A servo's lead needs a sleeve where it leaves the case, so that a tug on the plug does not reach the solder joints and the cores do not kink at the wall. The lead has three PVC-covered cores, 1.3 mm thick, side by side.

Take heights from the lead's centreline. The case wall is 2.1 mm thick. Its notch is 5.4 mm wide, with the sill at −1.45, and is open upward to +1.75, where the next case section closes it. Behind the wall there is free height from −1.95 to +2.1, and 8 mm of width. Outside, keep within 10 mm of the wall. The lead is bent by hand and by the robot's motion, indoors. Yearly need: 20,000.

The sleeve must grip the cores and still bend with them. TPU moulded straight onto the lead bonds to its PVC, so no clamp or glue is needed.

A neck 5.3 mm wide fills the notch with at most 0.05 mm of play a side. Behind the wall a flange 7.2 mm wide and 1 mm thick overlaps the notch by 0.9 mm on each side and takes the pull. Outside, the 6 mm root is wider than the notch too, so the sleeve cannot be pushed in.

From there it tapers over 4.8 mm, from 6 × 3.5 mm to 5.3 × 2.7 mm. It gets softer towards the tip and spreads the bend. At the tip there is still 0.7 mm of TPU round the cores.

CAD program (FreeCAD, mm):

```python
"""Strain relief. Moulded onto the lead, to whose PVC it bonds.

Z = 0 is the lead's centreline; X = 0 is the middle of the case, 20 mm inside the wall's outer face.
LOWER_SEAM, LEAD_Z and RELIEF_SILL are heights above the case's underside.
"""

import math

import FreeCAD as App
import Part
from FreeCAD import Vector

LENGTH = 40
LOWER_SEAM = 5
ROOM_L = 37.6
PILOT_PLAY = 0.1
LIP_T = 0.8
LEAD_Z, LEAD_D, LEAD_WEB = 3.25, 1.3, 0.7
RELIEF_L, RELIEF_ROOT, RELIEF_TIP = 4.8, (6, 3.5), (5.3, 2.7)
RELIEF_NECK_W, RELIEF_SILL, RELIEF_FLANGE = 5.3, 1.8, (7.2, 1)  # in the wall and behind it
TRAY_L = ROOM_L - 2 * (PILOT_PLAY + LIP_T)


def ribbon():
    """The section of the lead, across X."""
    r, z = LEAD_D / 2, LEAD_WEB / 2
    y = math.sqrt(r**2 - z**2)  # where the web meets a core, from the core's centre

    def arc(a, b, c):
        return Part.Arc(Vector(0, *a), Vector(0, *b), Vector(0, *c)).toShape()

    def line(a, b):
        return Part.LineSegment(Vector(0, *a), Vector(0, *b)).toShape()

    return Part.Face(Part.Wire([
        arc((y - LEAD_D, -z), (-LEAD_D - r, 0), (y - LEAD_D, z)),
        line((y - LEAD_D, z), (-y, z)),
        arc((-y, z), (0, r), (y, z)),
        line((y, z), (LEAD_D - y, z)),
        arc((LEAD_D - y, z), (LEAD_D + r, 0), (LEAD_D - y, -z)),
        line((LEAD_D - y, -z), (y, -z)),
        arc((y, -z), (0, -r), (-y, -z)),
        line((-y, -z), (y - LEAD_D, -z)),
    ]))


def rectangle(x, width, height):
    """A rectangular wire across X, centred on the lead."""
    y, z = width / 2, height / 2
    return Part.makePolygon([
        Vector(x, -y, -z), Vector(x, y, -z), Vector(x, y, z), Vector(x, -y, z), Vector(x, -y, -z),
    ])


wall_x = TRAY_L / 2
relief = Part.makeLoft([
    rectangle(LENGTH / 2, *RELIEF_ROOT),
    rectangle(LENGTH / 2 + RELIEF_L, *RELIEF_TIP),
], True)
# The neck in the wall, and the flange that takes a pull on the lead
neck = Part.makeBox(
    LENGTH / 2 - wall_x, RELIEF_NECK_W, LOWER_SEAM - RELIEF_SILL,
    Vector(wall_x, -RELIEF_NECK_W / 2, RELIEF_SILL - LEAD_Z),
)
flange = Part.makeBox(
    RELIEF_FLANGE[1], RELIEF_FLANGE[0], RELIEF_ROOT[1],
    Vector(wall_x - RELIEF_FLANGE[1], -RELIEF_FLANGE[0] / 2, LOWER_SEAM - LEAD_Z - RELIEF_ROOT[1]),
)
relief = relief.multiFuse([neck, flange]).removeSplitter()
relief = relief.cut(ribbon().extrude(Vector(LENGTH, 0, 0)))

result = relief
Part.show(result)
```
